A right foot hangs from a shank by a rod end, a ball joint. This part limits how far the foot tips and turns. Datum: the ball's centre; x forward along the foot, y up, z outward.
- Shank's block: 32 x 20 with corners of radius 3, underside at y = 37, turned 16 degrees from the foot. The foot's middle position must keep that angle.
- Rod end: an M12 thread up into the block, a jam nut 18 across flats and 6 high, an eye of radius 16. Its thread must not take the foot's turning.
- Foot's fork: slot 20 wide and 66 long, floor at y = -17, with rubber buffers of 8 at x = ±21 that stand 1.5 proud.
- Range 15 degrees toes up and 22 down, ending on the rubber, metal 3 degrees later; turning 10 degrees each way.
- A gas spring, 18 across, runs from (94, -63, 21) on the foot to (7, 195, 25) on the shank. The foot also rolls 13 degrees.
- Leaning onto the balls of both feet puts 64 N m on it: half of wearer and machine, 109 kg together, 120 ahead of the ankle.
- 10 a year.

I make it a horseshoe over the rod end's eye, clamped between block and jam nut. A pocket 3 deep takes the block's end at 16 degrees, so the part cannot turn and it sets the foot's direction.

Two legs reach down into the fork's slot. They are 7 thick and extend up to 36 from the ball, past the slot's ends at 33, so they touch the slot's sides after about 11 degrees of turning, and the thread stays out of it. Their ends are cut at 18 and 25 degrees. They land flat on the floor 3 degrees beyond the range, after the rubber has been met. Their inner corners touch the rubber some 1.5 degrees before the range ends, and have squeezed it by 0.5 there.

Inside, the legs stand 22 to 23 from the middle, which leaves a spanner room at the nut. The front leg leans back as it rises, to clear the gas spring with the toes down.

That leaning leg is the weak place. 64 N m put 2.6 kN on its end and make about 285 MPa where it is 7 × 7.8, nearly three fifths of 7075's yield of 500. His whole weight and the machine's on the ball of one foot double that to 570. Should a crutch slip, a leg of 7075 would bend and he could fall. So I make the part of 42CrMo4, bought hardened and tempered to a yield of at least 650 MPa. That bears the 570, but a jolt that adds more than a seventh would still start to bend the leg, so his crutches must share the load. The part weighs some 130 g, 80 more than in 7075. It is milled from 40 plate, then blackened and oiled against rust, which leaves the pocket's fit as it is.

The part in CadQuery (millimetres):

```python
"""Right ankle stop. Its pocket takes the block's end and so clocks the foot. Its legs run between the fork's cheeks, which limit the foot's turning
without loading the thread, and land on the fork's floor. Of 42CrMo4, hardened and tempered to a yield of 650 MPa: all the weight on one foot
makes 570 in the front leg."""

import math
import cadquery as cq

SHANK = 410  # knee to ankle, as set
ANKLE_RANGE = (-22, 15)  # toes down, toes up
TOE_OUT = 16  # of both feet from their knees' planes
BAR_W = 32
BLOCK_W = 20
BLOCK_END = -373
BLOCK_R = 3
SLIP = 0.1  # play of the block in the pocket
ANKLE_HOLE = 12.5
ANKLE_FLOOR = -17
STOP_LEGS, STOP_LEG_T = (23, 36), 7  # the stop's legs, from the ball
FRONT_TIP, FRONT_ROOT, FRONT_SHOULDER, FRONT_R = 34, 22, 28, 8  # the front leg leans back, clear of the gas spring with the toes down
SADDLE_T, SADDLE_RIM, BLOCK_Y = 10, 3, SHANK + BLOCK_END  # the stop's saddle, and the block's underside from the ankle
SADDLE_Y = BLOCK_Y - SADDLE_T
STOP_SPARE = 3  # the range ends on the buffers; so many degrees further metal meets metal


def polar(r, angle, centre=(0, 0)):
    return centre[0] + r * math.cos(math.radians(angle)), centre[1] + r * math.sin(math.radians(angle))


def touch(point, centre, r):
    """Where a line up from the point touches the front of a circle."""
    dx, dy = point[0] - centre[0], point[1] - centre[1]
    return polar(r, math.degrees(math.atan2(dy, dx) + math.acos(r / math.hypot(dx, dy))), centre)


def leg_end(angle, edges):
    """The inner and the outer corner of the leg that lies flat on the fork's floor just beyond that end of the range."""
    s = math.copysign(1, angle)
    lean = math.radians(angle + s * STOP_SPARE)
    return [(s * x, (s * x * math.sin(lean) + ANKLE_FLOOR) / math.cos(lean)) for x in edges]


def stop_outline():
    """A horseshoe round the rod end's eye, with room for a spanner on the jam nut."""
    (inner, outer), top = STOP_LEGS, BLOCK_Y + SADDLE_RIM
    front_inner, front_outer = leg_end(ANKLE_RANGE[1], (inner, FRONT_TIP))
    rear_inner, rear_outer = leg_end(ANKLE_RANGE[0], STOP_LEGS)
    shoulder = (FRONT_SHOULDER - FRONT_R, top - FRONT_R)
    root = (FRONT_ROOT - 6.5, SADDLE_Y - 6.5)
    return (
        cq.Workplane("XY")
        .moveTo(*front_inner)
        .lineTo(*front_outer)
        .lineTo(*touch(front_outer, shoulder, FRONT_R))
        .tangentArcPoint((shoulder[0], top), relative=False)
        .lineTo(16 - outer, top)
        .tangentArcPoint((-outer, top - 16), relative=False)
        .lineTo(*rear_outer)
        .lineTo(*rear_inner)
        .lineTo(-inner, SADDLE_Y - 6.5)
        .tangentArcPoint((6.5 - inner, SADDLE_Y), relative=False)
        .lineTo(root[0], SADDLE_Y)
        .tangentArcPoint(touch(front_inner, root, 6.5), relative=False)
        .close()
    )


def rounded_block(length, width, height, r, y):
    """Upright on that height, turned with the toes."""
    return (
        cq.Workplane("XY")
        .box(length, height, width, centered=(True, False, True))
        .edges("|Y")
        .fillet(r)
        .rotate((0, 0, 0), (0, 1, 0), TOE_OUT)
        .translate((0, y, 0))
    )


def inside_corner(edge):
    """Where the legs meet the saddle."""
    c = edge.Center()
    return abs(c.x) < BAR_W and abs(abs(c.z) - STOP_LEG_T / 2) < 0.01


legs = (
    cq.Workplane("XY")
    .box(3 * STOP_LEGS[1], SADDLE_T + SADDLE_RIM, STOP_LEG_T, centered=(True, False, True))
    .translate((0, SADDLE_Y, 0))
)
saddle = (
    rounded_block(BAR_W + 2 * SADDLE_RIM, BLOCK_W + 2 * SADDLE_RIM, SADDLE_T + SADDLE_RIM, BLOCK_R + SADDLE_RIM, SADDLE_Y)
    .union(legs)
    .edges("|Y")
    .filter(inside_corner)
    .fillet(4.2)
)
pocket = rounded_block(BAR_W + SLIP, BLOCK_W + SLIP, SADDLE_RIM, BLOCK_R, BLOCK_Y)
hole = cq.Workplane("XZ").circle(ANKLE_HOLE / 2).extrude(500, both=True)

stop = (
    saddle
    .intersect(stop_outline().extrude(BAR_W, both=True))
    .union(stop_outline().extrude(STOP_LEG_T / 2, both=True))
    .cut(pocket)
    .cut(hole)
)

result = stop
```
